- Cross wall between the mast and the battery of a pallet stacker; it also holds down the bar that anchors the lift chains.
- Datum: x back from the pallet's near end, y from the centreline, z from the ground.
- Space: lift cylinders, 50.8 mm thick at y ±358, reach back to x 247.4; the battery, 650 mm wide, begins at x 258.7. Both stand on the floor plate.
- Edges: floor plate top at z 88.5, side plates at y ±390.5, underside of the anchor bar, 656 mm long, at z 857.
- Load: the chains pull the bar up with 15.3 kN in all, at x 212, y ±205.
- A stiffening bar lies on the front face, z 673 to 780.
- Hydraulic valves, 27.7 mm across corners, pass at y ±358, z 133.5.
- Four leads, 4 to 8 mm thick, pass at y -340, z 800, in a rubber sleeve of 33 mm bore for a 36 mm hole; three of them end in a 15 mm plug, and are threaded one at a time.
- M5 screws hold a switch at y -60 and -20, z 180, and cable clips at y -104, z 300 and 600.
- 150 a year, indoors.

Only 11.3 mm lies between cylinders and battery, so the wall has to be a flat plate. At 7.94 mm, with its front face at x 248.5, it leaves about 1 mm to the cylinders and 2 mm to the battery.

The chains pull 40.5 mm ahead of the plate's middle, which bends its top edge. Spread over the bar's length this is 15,300 x 40.5 / (656 x 7.94² / 6) = 90 MPa, well inside S235, and the stiffening bar helps below.

The blank is laser-cut to 781 x 768 mm and welded in along its edges. On the floor the fillet runs on the front face between the two cylinders, and on the back from the battery's sides, y ±325, outward, since neither gap has room for a bead. Three 36 mm holes pass the two valves and the leads; one size lets the valve hexagons through with 4 mm all round, and a plug beside other leads. The four M5 holes are tapped straight into the plate, since nuts on the back would meet the battery.

CAD program (CadQuery, mm):

```python
"""Front bulkhead. Here x = 0 is its front face, which stands at x 248.5 in the truck; y and z are the truck's."""

import cadquery as cq

T8 = 7.94
T10 = 9.53
T13 = 12.7
T19 = 19.05
T51 = 50.8
HALF = 400
FRAME_TOP = 876
INSIDE = HALF - T10
LEG_Z = 25
FLOOR_TOP = LEG_Z + T51 + T13
MAST_LEAD_Z = 800
WALL_HOLE = 36
MAST_LEAD_Y = -340
RISER_Y = -90
RISER_CLIPS = (300, 600)
CLIP_REACH = 14
SWITCH_Y = -40
SWITCH_Z = 180
RAM_Y = 358
PORT_Z = 45

SWITCH_HOLES = (-20, 20)

wall = (
    cq.Workplane("YZ")
    .moveTo(0, (FLOOR_TOP + FRAME_TOP - T19) / 2)
    .rect(2 * INSIDE, FRAME_TOP - T19 - FLOOR_TOP)
    .extrude(T8)
    .pushPoints([(-RAM_Y, FLOOR_TOP + PORT_Z), (RAM_Y, FLOOR_TOP + PORT_Z), (MAST_LEAD_Y, MAST_LEAD_Z)])
    .circle(WALL_HOLE / 2)
    .cutBlind(T8)
    .pushPoints([(SWITCH_Y + y, SWITCH_Z) for y in SWITCH_HOLES] + [(RISER_Y - CLIP_REACH, z) for z in RISER_CLIPS])
    .circle(5 / 2)
    .cutBlind(T8)
)

result = wall
```
